- Top plate of a laboratory shaker's plinth, carrying drive, motor and cabinet; 400 a year.
- Datum: the drive's vertical axis, x to the right, y to the back.
- Drive housing: 68 mm body hanging through, flange on top, four M8 screws on an 84 mm circle. At 400 rpm it passes on a turning 145 N side force and about 90 N m of tilt, for years.
- Motor: hangs below at x -252 and slides 32 mm along x. Four M6 screws from below at ±30, ±60 from its middle; its parts reaching up are 73 mm across.
- Cabinet on top: six M8 bolts from below at x -330, 0 and 330, y ±198.
- Electrical panel: M8 screws from above at x 653, y ±117.
- Passing through: 9.5 mm drain tube at -214, -110; motor leads at 640, 170.
- Side rails below: outer faces at x -370 and 678, ends at y ±286.
- Mass under 30 kg.

Housing, motor and electrical panel all need threads in this plate, and the housing tilts it seven times a second. I cut it by laser from 7.94 mm S235 plate, so an M8 thread is one diameter deep and needs no nut. The tilt pulls on one housing screw with at most about 90 / 0.084 = 1,070 N.

The housing drops into a 68.6 mm hole. The motor's slot is 122 x 90 mm, which leaves more than 8 mm round its 73 mm parts over the whole 32 mm of travel. The M6 threads lie over 13 mm outside the slot's edge. The cabinet's bolts only pass through, in 9 mm holes.

To the right of the housing the plate's middle carries nothing, so a 520 x 330 mm window with 40 mm corners goes there. It removes 0.170 m² x 7.94 mm x 7.85 = 10.6 kg; without it the deck would weigh about 36 kg. The edges are dressed and the plate is powder-coated with the welded plinth.

The model, in build123d:

```python
"""Deck. The drive's axis stands at x = -140, y = 0; the underside is z = 0."""

from math import sqrt
from build123d import *

SIDES = (-1, 1)
THIN = 1.52
DECK_T = 7.94
CLEAR = {3: 3.4, 4: 4.5, 5: 5.5, 6: 6.6, 8: 9}
MOTOR_WAY = (500, 170)
WIRE_HOLE = 20
PLINTH_X = (-512, 540)
PLINTH_MID, PLINTH_HALF = sum(PLINTH_X) / 2, (PLINTH_X[1] - PLINTH_X[0]) / 2
RAIL_X = PLINTH_HALF - THIN - 0.5
RAIL_Y = 286
DECK_WINDOW_X, DECK_WINDOW = 195, (520, 330, 40)
DRAIN_AT, DRAIN_D = (-368, 113), 14
DRAIN = (PLINTH_MID + DRAIN_AT[0], -110)
CX = -140
PANEL_BOLTS = [(513, s * 117) for s in SIDES]
LOWER_D = 68
LOWER_PCD = 84
CENTRES = 252
MOTOR_X = CX - CENTRES
MOTOR_D = 80
MOTOR_SLOTS = [(x, y) for x in (-30, 30) for y in (-60, 60)]
MOTOR_TRAVEL = 32
BEARER_BOLTS = [(x, 198) for x in (-330, 0, 330)]


def circle_of(pcd):
    return [(x * pcd / sqrt(8), y * pcd / sqrt(8)) for x in SIDES for y in SIDES]


def holes(d, points):
    with Locations(*points):
        Circle(d / 2, mode=Mode.SUBTRACT)


def rect(x0, y0, x1, y1, mode=Mode.ADD):
    with Locations(((x0 + x1) / 2, (y0 + y1) / 2)):
        Rectangle(abs(x1 - x0), abs(y1 - y0), mode=mode)


def slab(face, t):
    with BuildPart() as part:
        extrude(face, amount=t, dir=(0, 0, 1), clean=False)
    return part.part


CABINET_BOLTS = [(CX + x, s * y) for s in SIDES for x, y in BEARER_BOLTS]

with BuildSketch() as plan:
    rect(PLINTH_MID - RAIL_X, -RAIL_Y, PLINTH_MID + RAIL_X, RAIL_Y)
    holes(LOWER_D + 0.6, [(CX, 0)])
    with Locations((DECK_WINDOW_X, 0)):
        RectangleRounded(*DECK_WINDOW, mode=Mode.SUBTRACT)
    with Locations((MOTOR_X, 0)):
        SlotCenterToCenter(MOTOR_TRAVEL, MOTOR_D + 10, mode=Mode.SUBTRACT)
    holes(8, PANEL_BOLTS + [(CX + x, y) for x, y in circle_of(LOWER_PCD)])
    holes(CLEAR[8], CABINET_BOLTS)
    holes(DRAIN_D, [DRAIN])
    holes(6, [(MOTOR_X + x, y) for x, y in MOTOR_SLOTS])
    holes(WIRE_HOLE + 10, [MOTOR_WAY])

result = slab(plan.sketch, DECK_T)
```
